Design the drone's pesticide tank: 10 litres, 500 a year. Datum: middle of its top, z up, nose toward -y.

- Leg axes pass (±158, ±70, 0) and splay outward 20° going down. Stay 16 mm away.
- Leg clamps bolt on at (±153, ±48, -31), parallel to the legs.
- A level battery tray, 186 mm square, bolts on at x = ±83, y = -36 and 116. With packs it stands 100 mm above its seat; they lift 9 mm to slide out aft. The craft's body curves over them and leaves room up to z = 92 above their middle.
- A pump bracket bolts underneath at x = ±42, y = 28 and 72.
- Every bolt uses a bought blind weld-in boss for a 12 mm hole.
- Screw caps: filler 80 mm, over a strainer with a 71 mm rim; outlet 42 mm. Both have 3 mm pitch. Outlet fittings hang 46 mm below the tank's floor; the ground is at z = -262.

Full thrust loads it with 410 N.

HDPE withstands pesticides and can be welded. Rotation moulding makes the closed body and both threaded necks in one piece, from a mould cheap enough for 500 a year. It wants an even wall and round edges: 2.5 mm and 6.5 mm here. The mould parts round the widest outline, once the loose ring that forms each neck's thread has been unscrewed.

The upper sides slope with the legs, so the clamps sit flat. Below z = -82 they turn inward to a narrow keel. The nose runs forward to carry the filler clear of the packs. Each side also has a broad diagonal recess. I estimate 11.7 L to the brim, to be checked by filling.

The packs need 109 mm, and the body leaves 92. An 18 mm bay in the top gives 110 mm; it is open aft, so water drains.

A sump reaches z = -182, so the last liquid collects at the outlet, and the fittings still clear the ground by 34 mm.

Twelve 12 mm holes take the blind bosses, so no screw reaches the liquid.

The part in CadQuery (millimetres):

```python
"""Tank. One moulding with both threaded necks; the necks' ends are cut open, and the wall is drilled for twelve bosses."""

import math
import cadquery as cq

ARM_ANGLES = (45, 135, 225, 315)
SKID_X = 249
SKID_Z = 13
LEG_Y, SPLAY = 70, 20
TANK_Z, TANK_WALL, TANK_EDGE, TANK_GAP = 262, 2.5, 6.5, 16
WAIST, KEEL_DEPTH, KEEL_HALF = 82, 154, 62
TANK_SIDE = ((-280, 0), (-280, -18), (-180, -116), (-96, -KEEL_DEPTH), (112, -KEEL_DEPTH), (148, -100), (135, 0))
PROW = ((21, -280), (45, -257), (180, -56))  # half plan: the cheeks run from the filler back to the waist in one face
TANK_CORNER, TANK_CORNER_LEAN = 154, 13
SUMP_Y, SUMP_DEPTH, SUMP_W, SUMP_MOUTH = -88, 182, 52, (-58, -128, 150, 166)  # mouth: y, z, width, length
RECESS, RECESS_FLANKS = ((180, 10, -50), (60, -170, -130)), (24, -92)  # the broad diagonal recess under each cheek: its valley, and the slopes of its two faces
BAY_DEPTH, BAY_HALF, BAY_FRONT, BAY_DRAFT = 18, 99, -62, 25  # the packs lie sunk between the tank's shoulders
FILLER_Y = -230
FILLER = dict(thread=80, turns=3, bore=68, height=21)
OUTLET = dict(thread=42, turns=2, bore=26, height=16)
NECK_PITCH, NECK_DEPTH, NECK_FLAT, NECK_FLANK, NECK_PLAY, NECK_START = 3, 1, 0.9, 30, 0.2, 1.5  # the moulded thread of necks and caps, which starts so far inside the cap
NECK_CROWN, THREAD_CLOCK = 0.4, 180
BASKET_D = 71
BASKET_RIM = 0.6
CAP_GAP = 5
TANK_CLAMP_Z = 236
TANK_SCREW_Y = 22
BOSS_D = 12
TRAY_SCREWS = [(x, y) for x in (-83, 83) for y in (-76, 76)]
PACK_Y = 40
BRACKET_SCREWS = [(x, y) for x in (-42, 42) for y in (28, 72)]
LEAN = math.radians(SPLAY)


def leg_x(z):
    return SKID_X - (z - SKID_Z) * math.tan(LEAN)


def both_sides(half):
    return [*half, *((-x, y) for x, y in reversed(half))]


def prism(points, plane):
    """A long bar through the tank, square to the plane of its outline."""
    return cq.Workplane(plane).polyline(points).close().extrude(300, both=True)


def holes(d, points, low, high):
    """Cutters for upright holes between two heights."""
    return cq.Workplane("XY", origin=(0, 0, low)).pushPoints(points).circle(d / 2).extrude(high - low)


def tank_half_width(depth):
    return leg_x(TANK_Z - depth) - TANK_GAP / math.cos(LEAN)


def tank_hull():
    """The faceted body with its prow, sump, recesses and battery bay, with sharp edges."""
    hull = (
        prism(both_sides([(tank_half_width(0), 0), (tank_half_width(WAIST), -WAIST), (KEEL_HALF, -KEEL_DEPTH)]), "XZ")
        .intersect(prism(TANK_SIDE, "YZ"))
        .intersect(prism(both_sides([*PROW, (PROW[-1][0], 300)]), "XY"))
    )
    corner = (
        cq.Workplane("XY")
        .box(600, 600, 600, centered=(True, True, False))
        .rotate((0, 0, 0), (0, 1, 0), 90 - TANK_CORNER_LEAN)
        .translate((TANK_CORNER, 0, 0))
    )
    for angle in ARM_ANGLES[:2]:
        hull = hull.cut(corner.rotate((0, 0, 0), (0, 0, 1), angle))

    # sump
    y, z, width, length = SUMP_MOUTH
    sump = prism(both_sides([(width / 2, z), (SUMP_W / 2, -SUMP_DEPTH)]), "XZ").intersect(
        prism([(y - length / 2, z), (SUMP_Y - SUMP_W / 2, -SUMP_DEPTH), (SUMP_Y + SUMP_W / 2, -SUMP_DEPTH), (y + length / 2, z)], "YZ")
    )
    hull = hull.union(sump)

    # diagonal recesses
    start = cq.Vector(*RECESS[0])
    run = cq.Vector(*RECESS[1]) - start
    roof, wall = RECESS_FLANKS
    recess = (
        cq.Workplane(cq.Plane(origin=start, xDir=cq.Vector(0, 0, 1).cross(run), normal=run))
        .polarLine(KEEL_DEPTH, roof)
        .polarLine(KEEL_DEPTH, wall)
        .polarLine(KEEL_DEPTH, roof + 180)
        .close()
        .extrude(2 * run.Length)
    )
    hull = hull.cut(recess).cut(recess.mirror("YZ"))

    # battery bay, which drains toward the tail
    lean = 2 * BAY_DEPTH * math.tan(math.radians(BAY_DRAFT))
    bay = prism(both_sides([(BAY_HALF + lean, BAY_DEPTH), (BAY_HALF, -BAY_DEPTH)]), "XZ").intersect(
        prism([(BAY_FRONT - lean, BAY_DEPTH), (BAY_FRONT, -BAY_DEPTH), (300, -BAY_DEPTH), (300, BAY_DEPTH)], "YZ")
    )
    return hull.cut(bay)


def thread_turn(crest):
    """One turn of a right-hand round-crested ridge about Z that stands outward as far as the radius crest."""
    depth, slope = NECK_DEPTH + 0.3, math.tan(math.radians(NECK_FLANK))
    root, foot = crest - depth, NECK_FLAT / 2 + depth * slope
    shoulder, half = crest - NECK_CROWN, NECK_FLAT / 2 + NECK_CROWN * slope
    return (
        cq.Workplane("XZ")
        .moveTo(shoulder, half)
        .lineTo(root, foot)
        .lineTo(root, -foot)
        .lineTo(shoulder, -half)
        .threePointArc((crest, 0), (shoulder, half))
        .close()
        .sweep(cq.Wire.makeHelix(NECK_PITCH, NECK_PITCH, crest), isFrenet=True)
        .rotate((0, 0, 0), (0, 0, 1), THREAD_CLOCK)
    )


def neck(size, skin):
    crest = size["thread"] / 2 - NECK_PLAY
    r, top = crest - NECK_DEPTH - skin, size["height"] - skin
    if skin:
        return (
            cq.Workplane("XZ")
            .polyline([(0, -skin - 1), (r + 2.2, -skin - 1), (r, 1.2 - skin), (r, top - 1), (r - 1, top), (0, top)])
            .close()
            .revolve(360, (0, 0, 0), (0, 1, 0))
        )
    body = cq.Workplane("XY", origin=(0, 0, -TANK_WALL)).circle(r).extrude(top + TANK_WALL)
    turn = thread_turn(crest)
    start = CAP_GAP + NECK_START + (NECK_PITCH - NECK_PLAY) / 2
    for k in range(size["turns"]):
        body = body.union(turn.translate((0, 0, start + k * NECK_PITCH)))
    return body


def with_necks(body, skin=0):
    filler = neck(FILLER, skin).translate((0, FILLER_Y, 0))
    outlet = neck(OUTLET, skin).rotate((0, 0, 0), (0, 1, 0), 180).translate((0, SUMP_Y, -SUMP_DEPTH))
    return body.union(filler).union(outlet)


body = tank_hull().edges().fillet(TANK_EDGE).solids()
skins = body.shell(-TANK_WALL).shells().vals()
cavity = cq.Workplane(obj=cq.Solid.makeSolid(min(skins, key=lambda skin: skin.Area())))

outside, inside = with_necks(body), with_necks(cavity, TANK_WALL)

# bosses: four toward the legs' clamps, four under the tray, four in the keel
clamp_bosses = (
    cq.Workplane(
        cq.Plane(
            origin=(leg_x(TANK_CLAMP_Z) - TANK_GAP * math.cos(LEAN), 0, TANK_CLAMP_Z - TANK_Z - TANK_GAP * math.sin(LEAN)),
            xDir=(0, 1, 0),
            normal=(math.cos(LEAN), 0, math.sin(LEAN)),
        )
    )
    .pushPoints([(TANK_SCREW_Y - LEG_Y, 0), (LEG_Y - TANK_SCREW_Y, 0)])
    .circle(BOSS_D / 2)
    .extrude(-2 * TANK_WALL)
)
tray_bosses = holes(BOSS_D, [(x, PACK_Y + y) for x, y in TRAY_SCREWS], -BAY_DEPTH - 2 * TANK_WALL, -BAY_DEPTH)
bracket_bosses = holes(BOSS_D, BRACKET_SCREWS, -KEEL_DEPTH, -KEEL_DEPTH + 2 * TANK_WALL)

result = (
    outside.cut(inside)
    .cut(clamp_bosses)
    .cut(clamp_bosses.mirror("YZ"))
    .cut(tray_bosses)
    .cut(bracket_bosses)
    .cut(holes(FILLER["bore"], [(0, FILLER_Y)], 0, 50))
    .cut(holes(BASKET_D + 0.4, [(0, FILLER_Y)], FILLER["height"] - BASKET_RIM, 50))  # the strainer's rim lies sunk, so that the gasket seals on the neck itself
    .cut(holes(OUTLET["bore"], [(0, SUMP_Y)], -SUMP_DEPTH - OUTLET["height"], -SUMP_DEPTH))
)
```
